The arm of a power clamp carries the contact block that presses on car-body sheet. Datum: the shaft's axis and the clamp's mid-plane; x along the arm, z toward the arm's back, mm.
- Shaft: turns in the body and drives the arm, with a 22 mm square at each end, from 27.4 to 40 off the mid-plane; the squares' corners are turned to a diameter of 29.4.
- Two caps, each 12 x 50, close onto the squares from behind at x −11, with two M8 screws 36 apart.
- Body: 54 wide; its corners sweep a radius of 78 round the shaft as the arm turns.
- Contact block: seats at z 45, on 6 mm dowels at x 105 and 135, with M8 screws through x 90 and 120.
- Force at x 120: 3.5 kN each cycle, 15 kN at the limit.
- Width: 90 at most.
- Weld spatter. We need 5,000 a year.

Since the arm reaches round the body to both shaft ends, closed eyes could not be fitted. Each leg has an open notch instead, 22.04 wide, and the caps shut it. The legs end 0.3 mm short of the squares' rear faces, so the caps grip the squares and not the legs.

The legs are 12 thick and 56 apart, which clears the body by 1 mm a side. A bridge from x 79 to 94 joins them outside the body's sweep, and a tongue, 20 x 28, carries the block. At 15 kN the legs see about 340 MPa where the inner corner's radius runs out, so I use 42CrMo4 at 36 HRC. The notches' 1 mm roots are the weak spot: by estimate they yield locally at the limit.

A solid block would weigh nearly 10 kg for an arm of about 1.3, so it is investment-cast with 0.5 mm of skin. Only notches, leg ends, outer leg faces, seat and holes are machined. Blackening finishes it.

CAD program (build123d, mm):

```python
"""Arm."""

from functools import cache
from build123d import *

LEAD_IN = 0.5
SQUARE = 22
SHAFT_HALF = 40
NOTCH = SQUARE + 0.04
NOTCH_R = 1  # at the roots of the arm's notches; the squares' turned corners clear it
ARM_IN, ARM_SKIN, ARM_FACED_TO, ARM_EDGE_R = 28, 0.5, 38, 1.8
ARM_L, ARM_OFFSET, TONGUE_H, TONGUE_W, BRIDGE_FROM, BRIDGE_TO, TONGUE_SEAT_W = 146, 45, 28, 20, 79, 94, 38
ARM_PINCH = 0.3  # the caps bear on the squares, not on the legs
TONGUE_DOWELS, TONGUE_SCREWS = (105, 135), (90, 120)  # 6 H7 and 9, each pair 30 apart
ARM_SCREW_PITCH = 36
ARM_THREAD = 18
LEG_Y = (ARM_IN + SHAFT_HALF) / 2


def outline(corners, plane=Plane.XY):
    """A polygon, counter-clockwise; a third number rounds that corner."""
    with BuildSketch(plane) as sketch:
        Polygon(*[tuple(corner[:2]) for corner in corners], align=None)
        for x, y, *radius in corners:
            if radius:
                fillet(sketch.vertices().sort_by_distance((x, y, 0))[0], radius[0])
    return sketch.sketch


def span(x0, x1, y0, y1, *radius):
    return [(x0, y0, *radius), (x1, y0, *radius), (x1, y1, *radius), (x0, y1, *radius)]


def level(z):
    return Plane.XY.offset(z)


def turned(profile):
    """A profile of (radius, z) revolved about Z."""
    with BuildPart() as part:
        revolve(outline(profile, Plane.XZ), Axis.Z)
    return part.part


@cache
def blind(d, depth, drill, drill_depth, mouth=LEAD_IN):
    """A tapped or reamed hole down from z = 0, with its chamfer, pilot and drill point."""
    lip = [(d / 2, -mouth), (d / 2 + mouth, 0)] if mouth else [(d / 2, 0)]
    pilot = [(drill / 2, -drill_depth), (drill / 2, -depth)] if drill < d else []
    return turned([(0, -drill_depth - 0.182 * drill), *pilot, (d / 2, -depth), *lip, (0, 0)])


ARM_M8 = (8, ARM_THREAD, 6.8, 22)


@cache
def arm_casting():
    """The shaft lies along Y, the tongue points to +x."""
    heel, top, under = -SQUARE / 2 - ARM_SKIN, ARM_OFFSET + TONGUE_H, ARM_OFFSET - ARM_SKIN
    wide, tongue = SHAFT_HALF + ARM_SKIN, TONGUE_W / 2
    side = [(heel, -25), (31, -25, 17), (33.5, under + 2, 19), (BRIDGE_FROM - 6, under), (ARM_L, under), (ARM_L, top), (15, top, 27), (-6.5, 28.5, 2), (heel, 27.5)]
    plan = [(BRIDGE_FROM, -ARM_IN, 4), (-20, -ARM_IN), (-20, -wide), (BRIDGE_TO, -wide, 6), (BRIDGE_TO, -tongue, 8), (ARM_L + 5, -tongue)]
    with BuildPart() as part:
        extrude(outline(side, Plane.XZ), wide + 5, both=True)
        extrude(outline(plan + [(x, -y, *r) for x, y, *r in plan[::-1]]), top + 5, both=True, mode=Mode.INTERSECT)
        backs = [face for face in part.faces() if face.normal_at().Z > 0.2]
        rims = [edge for face in backs for edge in face.edges()]
        fillet([edge for edge in rims if sum(edge.is_same(other) for other in rims) == 1 and heel + 0.1 < edge.center().X < ARM_L - 0.1], ARM_EDGE_R)
    return part.part


end = ARM_PINCH - SQUARE / 2
with BuildPart() as part:
    add(arm_casting())
    split(bisect_by=Plane.YZ.offset(end))
    extrude(outline(span(-SQUARE, SQUARE / 2, -NOTCH / 2, NOTCH / 2, NOTCH_R), Plane.XZ), 2 * SHAFT_HALF, both=True, mode=Mode.SUBTRACT)
    for side in (-1, 1):
        extrude(outline(span(-20, 60, -30, ARM_FACED_TO), Plane.XZ.offset(side * SHAFT_HALF)), side * 2, mode=Mode.SUBTRACT)
    with Locations(Plane((end, 0, 0), (0, 1, 0), (-1, 0, 0))), GridLocations(2 * LEG_Y, ARM_SCREW_PITCH, 2, 2):
        add(blind(*ARM_M8), mode=Mode.SUBTRACT)
    # Seat and holes for the contact block
    extrude(outline(span(BRIDGE_FROM - 5, ARM_L, -TONGUE_SEAT_W / 2, TONGUE_SEAT_W / 2), level(ARM_OFFSET)), -2, mode=Mode.SUBTRACT)
    for d, places in ((6, TONGUE_DOWELS), (9, TONGUE_SCREWS)):
        with Locations(*[(x, 0, ARM_OFFSET) for x in places]):
            Hole(d / 2)

result = part.part
```
